We need the palm side of a prosthetic hand's shell; its outer surface is given. Datum: wrist seam centre, X to the fingers, Y to the thumb, Z to the back.

- Back shell: meets it on a plane through the datum that rises 4° toward the fingers.
- Wrist plate: 48 mm across, x 0.5 to 3.5.
- Fingers: four, 13.4 mm wide at the root, turn 90° toward the palm about axes along Y through (93, 28.8, 3.5), (95, 9.6, 7.5), (94, -9.6, 8.5) and (90, -28.8, 6.5).
- Frame: undersides at (77, 19.2, -2.6), (77, -19.2, -0.6) and (13.2, -25, -4.5), each passed by an M2 screw from the palm into the back shell; a tab's underside at (25, 30.5, 7.7), with an M2 screw from above.
- Thumb sleeve: its hem, 0.5 mm thick and 3.3 mm wide, lies inside an oval of 42 × 39 mm round (28, 19.3, -12.6), facing 71° from Y toward the palm. A steel frame clamps it, with M1.6 threads at (15.2, -5), (-14.3, -7) and (±11.4, 10.8) from the oval's centre, along X and, in its plane, toward the little finger. The thumb moves through the opening.

Objects press the palm with up to 80 N. Sweat, knocks. 300 a year.

A thin curved shell with bosses inside and an oblique thumb opening would need a costly mould with slides. At 300 a year I sinter it in PA12, palm up, then smooth and paint it.

The wall is 1.6 mm. Lips 1 mm thick and 1.6 mm high stand inside the back shell with 0.15 mm of play, so the seam cannot step. A half collar of 48.2 mm bore centres the cover on the wrist plate.

Bosses reach up to the frame at all four points, so a press on the palm goes into the frame. The three palm screws sit in counterbores with 1.4 mm of nylon under each head. The fourth boss holds a threaded insert.

Round the thumb's opening runs a flat land, 3.3 mm wide. Four pads, 0.35 mm high, stop the steel frame there, so the screws cannot crush the hem. At each screw the frame squeezes it by 0.15 mm, or 30%. Pads as high as the hem is thick, 0.5 mm, would not let the frame squeeze it at all: the hem could slip out and let sweat in.

The part in build123d (millimetres):

```python
"""Palm cover. The palm side"""

import math
from bisect import bisect
from functools import cache
from itertools import accumulate
from build123d import *

PITCH = 19.2
KNUCKLE = {"index": (93, 1.5 * PITCH, 3.5), "middle": (95, 0.5 * PITCH, 7.5), "ring": (94, -0.5 * PITCH, 8.5), "little": (90, -1.5 * PITCH, 6.5)}
FINGERS = list(KNUCKLE)
SWING_X = 25
SWING_Z = -14.4
THUMB_Y, THUMB_Z, SWING_REST = 14, -12, 17.5  # where the thumb's plane starts, and its angle out of the palm's
THUMB = Pos(0, THUMB_Y, THUMB_Z) * Rot(-SWING_REST, 0, 0)
PALM = [
    (0, -26, 26, -26, 26, 2, 2, 0, 0, 0),
    (8, -28.5, 31.5, -25, 26, 2.15, 2.1, 0, 0, 0),
    (18, -33.5, 35.5, -21, 26.5, 2.6, 2.3, 0.1, 0, 0),
    (32, -38, 38.5, -15, 27.5, 3.8, 2.8, 0.4, 0, 0),
    (46, -38.5, 39, -9.5, 28, 3.8, 3.4, 0.7, 0.2, 0),
    (60, -38.5, 38.5, -6, 27.5, 3.6, 3.9, 0.9, 0.6, 0),
    (72, -38, 38, -4.5, 26.5, 4, 4.4, 1, 0.9, 0.3),
    (81, -38, 38, -3.2, 25, 5, 4.6, 1, 1, 1.3),
    (88, -37.5, 37.5, -2, 24, 6.4, 4.4, 1, 1, 2.8),
    (93, -37.5, 37.5, 0, 22.5, 6.8, 4, 1, 1, 3.6),
    (97, -37, 37, 1, 20, 6.8, 4, 1, 1, 3.2),
    (101, -36, 36, 1, 17, 5, 4, 1, 0.9, 1.8),
    (110, -33, 33, -2, 12, 4, 4, 1, 0, 0),
]
SHELL_WALL = 1.6
PARTING = Plane.XY.rotated((0, -4, 0))  # seam between back shell and palm cover
SEAM_LIPS, LIP_H, LIP_T, LIP_PLAY = [(17, 32), (43, 72)], 1.6, 1, 0.15  # the cover's lips stand inside the back shell
FINGER_ROOM = [(-7.2, -25), (-7.2, -2), (-5, 5.6), (2, 6.3), (4.8, 7.8), (4.8, 25), (40, 25), (40, -25)]
FINGER_WALL = [(-8.8, -25), (-8.8, -1.7), (-6.2, 7.1), (-3, 7.4), (-3, 25), (40, 25), (40, -25)]
DOME_GAP, SCALLOP_BEVEL = 0.5, 2.5
THUMB_ROOT = [
    (28, 5.2, 1, 0, 53.5, 21, 19.5, 2.6),
    (27.5, 10, -1, 1, 44, 20.5, 18.5, 2.5),
    (27, 16.5, -1.7, 4, 31, 19.5, 16.2, 2.5),
    (27, 23, -1, 9, 18, 18.5, 13.8, 2.8),
    (26.85, 28.5, -0.4, 15, 8, 15.85, 12.5, 2.4),
    (28, 34.5, 0, 22, 0, 13, 11.8, 2.1),
]
FOLD_DEPTHS = (2.9, 2.3, 1.5, 0.3, -0.3, -0.4, -0.2, -0.1, -0.1, -0.1, -0.1, 0.1, 1, 1.8, 2.2, 2.7)  # only their count matters here: the number of points round the thumb's outline
WINDOW_LAND = 3.3
HEM_T = 0.5
HEM_SQUEEZE = 0.15  # the pads under the steel frame are this much lower than the hem is thick
HEM_LUG_R = 2
HEM_SCREWS = [(15.2, -5), (-14.3, -7), (11.4, 10.8), (-11.4, 10.8)]
COVER_W, COVER_EAR = 13.4, 4.9
FRAME_W = 10.8
DOME_FRONT = 9
DOME_ROUND = 5
DOME_SWEEP = 12.8
LUG_R = 3.3
SEAT_T = 2.8
RIB_H = 10.6
HAUNCH_DROP = 1
RIB_LOWS = [min(KNUCKLE[a][2], KNUCKLE[b][2]) - LUG_R - SEAT_T - HAUNCH_DROP * (b == "little") for a, b in zip(FINGERS, FINGERS[1:])]
FOOT_FROM = 3.5
GUSSET_BOTTOM = -4.5
COVER_SCREWS = [(77, PITCH, RIB_LOWS[0] + RIB_H), (77, -PITCH, RIB_LOWS[2] + RIB_H), (13.2, -25, GUSSET_BOTTOM + RIB_H)]  # where each meets its insert
COVER_GRIP, BOSS_D = 12, 6.4
TAB_AT = (SWING_X, 30.5)
CAGE_BACK = 22.1
DECK_Z = SWING_Z + CAGE_BACK
WRIST_PLATE_D = 48


def eased(rows, steps):
    """The rows, with further ones between them on curves that never overshoot."""
    rates = [[v - u for u, v in zip(a, b)] for a, b in zip(rows, rows[1:])]
    slopes = [rates[0], *([2 * p * q / (p + q) if p * q > 0 else 0 for p, q in zip(a, b)] for a, b in zip(rates, rates[1:])), rates[-1]]
    return [
        [(1 + 2 * t) * (1 - t) ** 2 * a + t * (1 - t) ** 2 * p + t * t * (3 - 2 * t) * b + t * t * (t - 1) * q
         for a, b, p, q in zip(rows[k], rows[k + 1], slopes[k], slopes[k + 1])]
        for k in range(len(rates)) for t in (i / steps for i in range(steps))
    ] + [list(rows[-1])]


def oval(a, b, above, below, count):
    """Evenly spaced points round an oval of half sizes a and b, starting underneath."""
    fine = []
    for k in range(721):
        c, s = polar(1, k / 2 - 90)
        n = above if s > 0 else below
        r = (abs(c) ** n + abs(s) ** n) ** (-1 / n)
        fine.append((a * r * c, b * r * s))
    run = [0, *accumulate(math.dist(p, q) for p, q in zip(fine, fine[1:]))]
    points = []
    for k in range(count):
        i = bisect(run, along := run[-1] * k / count) - 1
        share = (along - run[i]) / (run[i + 1] - run[i])
        points.append(tuple(u + (v - u) * share for u, v in zip(fine[i], fine[i + 1])))
    return points


def ring(x, y0, y1, z0, z1, above, below, count=24):
    return [Vector(x, (y0 + y1) / 2 + y, (z0 + z1) / 2 + z) for y, z in oval((y1 - y0) / 2, (z1 - z0) / 2, above, below, count)]


def inset(rings, wall):
    """Rings that lie one wall further in; the first and the last stay in their planes."""
    inner = []
    for i, points in enumerate(rings):
        n = len(points)
        if i in (0, len(rings) - 1):
            ways = [(points[n // 3] - points[0]).cross(points[2 * n // 3] - points[0])] * n
        else:
            ways = [b - a for a, b in zip(rings[i - 1], rings[i + 1])]
        inner.append([p - (points[(k + 1) % n] - points[k - 1]).cross(ways[k]).normalized() * wall for k, p in enumerate(points)])
    return inner


def outline(points):
    return Wire([Edge.make_spline(points, periodic=True, parameters=list(range(len(points) + 1)))])


def skin(rings):
    return Solid.make_loft([outline(points) for points in rings])


def knuckle_line(y, level=True):
    """x and z of the curve through the four knuckle axes, which may level out beyond the outer fingers."""
    three, beyond = list(KNUCKLE.values())[:3], abs(y) - 1.5 * PITCH
    if level and beyond > 0:
        y = math.copysign(1.5 * PITCH + math.tanh(beyond), y)
    shares = [math.prod((y - q[1]) / (p[1] - q[1]) for q in three if q is not p) for p in three]
    return tuple(sum(s * p[i] for s, p in zip(shares, three)) for i in (0, 2))


@cache
def palm_body(wall=0.0):
    rings, (x0, z0) = [], knuckle_line(0)
    for *row, arch, arc, valley in eased(PALM, 2):
        points, middle, half = [], (row[3] + row[4]) / 2, (row[4] - row[3]) / 2
        for p in ring(*row, count=56):
            (x, back), (_, palm), up = knuckle_line(p.Y), knuckle_line(p.Y, level=False), max((p.Z - middle) / half, 0) ** 2
            dip = valley * abs(math.cos(math.pi * p.Y / PITCH)) ** 3 * up * (abs(p.Y) < 1.5 * PITCH)
            points.append(p + Vector(arc * (x - x0), 0, arch * (palm + (back - palm) * up - z0) - dip))
        rings.append(points)
    return skin(inset(rings, wall))


def along_knuckles(profile):
    """A side profile, carried across the hand on the line of the knuckles."""
    stations = [(y, *knuckle_line(y)) for y in (k * PITCH for k in (-2.5, -1.5, -0.5, 0.5, 1.5, 2.5))]
    return Solid.make_loft([Wire.make_polygon([(x + u, y, z + v) for u, v in profile]) for y, x, z in stations])


def ring_place(x, y, z, lean, roll, *_):
    return Pos(x, y, z) * Rot(-roll, 0, 0) * Rot(0, 0, -lean) * Rot(-90, 0, 0)


WINDOW = ring_place(*THUMB_ROOT[0])


def thumb_ring(row, grow=0.0, lift=0.0):
    plane, (a, b, n) = Plane(ring_place(*row)), row[-3:]
    return [plane.from_local_coords((u, v, lift)) for u, v in oval(a + grow, b + grow, n, n, len(FOLD_DEPTHS))]


def window_slab(grow, low, high):
    """The outline of the thumb's root, grown, between two heights over its plane."""
    below, above = (thumb_ring(THUMB_ROOT[0], grow, lift) for lift in (low, high))
    return Solid.extrude(Face(outline(below)), above[0] - below[0])


def polar(r, angle):
    return r * math.cos(math.radians(angle)), r * math.sin(math.radians(angle))


def block(x0, x1, y0, y1, z0, z1):
    return Solid.make_box(x1 - x0, y1 - y0, z1 - z0, Plane((x0, y0, z0)))


def bore(d, start, way, depth):
    return Solid.make_cylinder(d / 2, depth, Plane(start, z_dir=way))


def sunk_hole(d, start, way, depth):
    """Clearance hole and 90 degree seat for a countersunk screw of size d."""
    r = SUNK_HEAD[d] / 2
    return bore(CLEARANCE[d], start, way, depth).fuse(Solid.make_cone(r, d / 2, r - d / 2, Plane(start, z_dir=way)))


def two_eyes(p, r, q, s):
    """The outline round a circle of radius r at p and one of radius s at q."""
    way, spread = math.degrees(math.atan2(q[1] - p[1], q[0] - p[0])), math.degrees(math.acos((r - s) / math.dist(p, q)))
    a, b, c = (Vector(p) + Vector(polar(r, way + turn)) for turn in (spread, 180, -spread))
    d, e, f = (Vector(q) + Vector(polar(s, way + turn)) for turn in (-spread, 0, spread))
    return Face(Wire([Edge.make_three_point_arc(a, b, c), Edge.make_line(c, d), Edge.make_three_point_arc(d, e, f), Edge.make_line(f, a)]))


def area(*corners):
    """A polygon that faces up, whichever way round its corners are given."""
    turn = sum(p[0] * q[1] - q[0] * p[1] for p, q in zip(corners, corners[1:] + corners[:1]))
    return Face(Wire.make_polygon(corners if turn > 0 else corners[::-1]))


def span(x0, x1, y0, y1):
    return area((x0, y0), (x1, y0), (x1, y1), (x0, y1))


def turned(profile):
    """A body of revolution about Z from (diameter, z) corners."""
    with BuildPart() as body:
        with BuildSketch(Plane.XZ):
            add(area(*((d / 2, z) for d, z in profile)))
        revolve(axis=Axis.Z)
    return body.part


CLEARANCE = {1.6: 1.8, 2: 2.2, 2.5: 2.7, 3: 3.4}
SUNK_HEAD = {1.6: 3, 2: 4.48, 2.5: 5.6}


@cache
def palm_shell():
    """Back shell and palm cover as one hollow body."""
    half = FRAME_W / 2 + DOME_GAP
    with BuildPart() as scallop:  # round each finger's domed root, with the dome's way under the shell's rim and a slot for the finger's bearing block
        with BuildSketch(Plane.YZ):
            add(span(-half, half, 0, DOME_SWEEP + 0.35))
            chamfer(vertices().group_by(Axis.Y)[-1], SCALLOP_BEVEL)
            fillet(vertices().group_by(Axis.Y)[-2], DOME_ROUND - 0.5)
        revolve(axis=Axis.Y, revolution_arc=180)
        mirror(about=Plane.YZ, mode=Mode.REPLACE)
        split(bisect_by=Plane.XY.offset(-LUG_R - 0.6))
        with BuildSketch():
            add(two_eyes((1.6, 0), half + 0.05, (20, 0), half + 0.05))
        extrude(amount=20)
        with BuildSketch(Plane.XZ):  # room for the rounded sides of the finger's root
            add(two_eyes((0, 0), COVER_EAR + DOME_GAP, (DOME_FRONT, 0), COVER_EAR + DOME_GAP))
        extrude(amount=COVER_W / 2 + DOME_GAP, both=True)
    with BuildPart() as room:
        add(palm_body(SHELL_WALL))
        add(THUMB * window_slab(-0.3, -7, -SHELL_WALL))
        add(THUMB * window_slab(0.6 + SHELL_WALL, -SHELL_WALL, 20), mode=Mode.SUBTRACT)
        add(along_knuckles(FINGER_WALL), mode=Mode.SUBTRACT)
        add(WRIST * tube(WRIST_PLATE_D - 2, 70, 1, FOOT_FROM), mode=Mode.SUBTRACT)  # a collar that centres both halves on the wrist plate
    with BuildPart() as shell:
        add(palm_body())
        add(THUMB * skin([thumb_ring(THUMB_ROOT[0], grow, lift) for grow, lift in ((-4, -17), (0.6, -11), (1.4, -5), (0.9, 0))]))
        add(THUMB * window_slab(0.4, 0, 20), mode=Mode.SUBTRACT)
        add(along_knuckles(FINGER_ROOM), mode=Mode.SUBTRACT)
        add(room.part, mode=Mode.SUBTRACT)
        add(bore(WRIST_PLATE_D + 0.2, (0, 0, 0), (1, 0, 0), FOOT_FROM + 0.2), mode=Mode.SUBTRACT)
        add(THUMB * window_slab(-WINDOW_LAND, -4, 2), mode=Mode.SUBTRACT)
        with Locations(*KNUCKLE.values()):
            add(scallop.part, mode=Mode.SUBTRACT)
    return shell.part


def hem_lugs(reach):
    return [two_eyes(hole, HEM_LUG_R, tuple(Vector(hole) + Vector(hole).normalized() * reach)[:2], HEM_LUG_R) for hole in HEM_SCREWS]


def tube(inside, outside, low, high):
    return turned([(inside, low), (outside, low), (outside, high), (inside, high)])


def facing(at, z_dir, x_dir=None):
    return Location(Plane(at, x_dir=x_dir, z_dir=z_dir))


WRIST = facing((0, 0, 0), (1, 0, 0), (0, 0, 1))

with BuildPart() as bosses:
    add([bore(BOSS_D, (x, y, z - RIB_H), (0, 0, -1), 25) for x, y, z in COVER_SCREWS])
    add([bore(BOSS_D - 0.6, (*TAB_AT, DECK_Z), (0, 0, -1), 11), block(TAB_AT[0] - 2, TAB_AT[0] + 2, TAB_AT[1], 45, DECK_Z - 11, 1)])
    add(palm_body(SHELL_WALL / 2), mode=Mode.INTERSECT)
with BuildPart() as lips:
    for wall, low, high in ((SHELL_WALL / 2, -LIP_H, 0), (SHELL_WALL + LIP_PLAY, 0, LIP_H)):
        add([palm_body(wall) & PARTING * block(*run, -50, 50, low, high) for run in SEAM_LIPS])
    add(palm_body(SHELL_WALL + LIP_PLAY + LIP_T), mode=Mode.SUBTRACT)
window = THUMB * WINDOW
with BuildPart() as cover:
    add(palm_shell())
    split(bisect_by=PARTING, keep=Keep.BOTTOM)
    add(bosses.part)
    add(lips.part)
    with BuildSketch(Plane(window)):
        add(hem_lugs(1.7))
    extrude(amount=-SHELL_WALL)
    add([window * bore(2 * HEM_LUG_R, (*hole, 0), (0, 0, 1), HEM_T - HEM_SQUEEZE) for hole in HEM_SCREWS])  # these set the hem's squeeze
    add([window * sunk_hole(1.6, (*hole, -SHELL_WALL), (0, 0, 1), 3) for hole in HEM_SCREWS], mode=Mode.SUBTRACT)
    add([bore(2.4, at, (0, 0, -1), 30) for at in COVER_SCREWS], mode=Mode.SUBTRACT)
    add([bore(4.4, (x, y, z - COVER_GRIP), (0, 0, -1), 20) for x, y, z in COVER_SCREWS], mode=Mode.SUBTRACT)
    add(bore(3, (*TAB_AT, DECK_Z), (0, 0, -1), 4.5), mode=Mode.SUBTRACT)

result = cover.part
```
